The hollow foot of a robot arm needs a closure underneath that keeps dust and splashes out and comes off for access to an earth stud. Measured up from the sole, which stands on a flat steel plate, the foot has a round recess 223 mm across and 4.5 mm deep. Its ledge surrounds an opening of 194 mm and has four M4 threads on a 208 mm circle, the first at 20° and the rest at 90° steps. The earth stud hangs down to 7 mm above the sole, and nothing may stand out below the sole. The closure carries only its own weight. We need 800 a year.

This is a lid with no load, so a flat disc is enough. It is laser cut from 2 mm 5052 sheet, which needs no tool and resists damp without a coating.

The thickness comes from the recess. With 2 mm of plate, 2.5 mm remains down to the sole. An M4 button head is 2.2 mm high and clears the mounting plate by 0.3 mm; a 2.5 mm sheet would leave the heads standing out. The top face lies at 4.5 mm, so the earth stud clears it by 2.5 mm.

The disc is 222 mm across, which leaves 0.5 mm all round in the recess and 14 mm of overlap on the ledge for a bead of sealant. Four 4.5 mm holes sit in the middle of that overlap.

The part in CadQuery (millimetres):

```python
"""Floor plate. z = 0 is its underside, 2.5 mm above the sole; +z points up into the foot."""

import math
import cadquery as cq

METRIC = {2.5: (0.45, 2.9, 4.5, 2), 3: (0.5, 3.4, 5.5, 2.5), 4: (0.7, 4.5, 7, 3), 5: (0.8, 5.5, 8.5, 4), 6: (1, 6.6, 10, 5), 8: (1.25, 9, 13, 6), 10: (1.5, 11, 16, 8)}


def polar(radius, angle):
    return radius * math.cos(math.radians(angle)), radius * math.sin(math.radians(angle))


def circle_of(diameter, count, start=0):
    return [polar(diameter / 2, start + 360 * k / count) for k in range(count)]


FLOOR_D = 222
FLOOR_THICK = 2
FLOOR_CIRCLE = 208
FLOOR_SPOTS = circle_of(FLOOR_CIRCLE, 4, 20)

plate = (
    cq.Workplane("XY")
    .circle(FLOOR_D / 2)
    .extrude(FLOOR_THICK)
    .faces(">Z")
    .workplane(origin=(0, 0, FLOOR_THICK))
    .pushPoints(FLOOR_SPOTS)
    .hole(METRIC[4][1])
)

result = plate
```
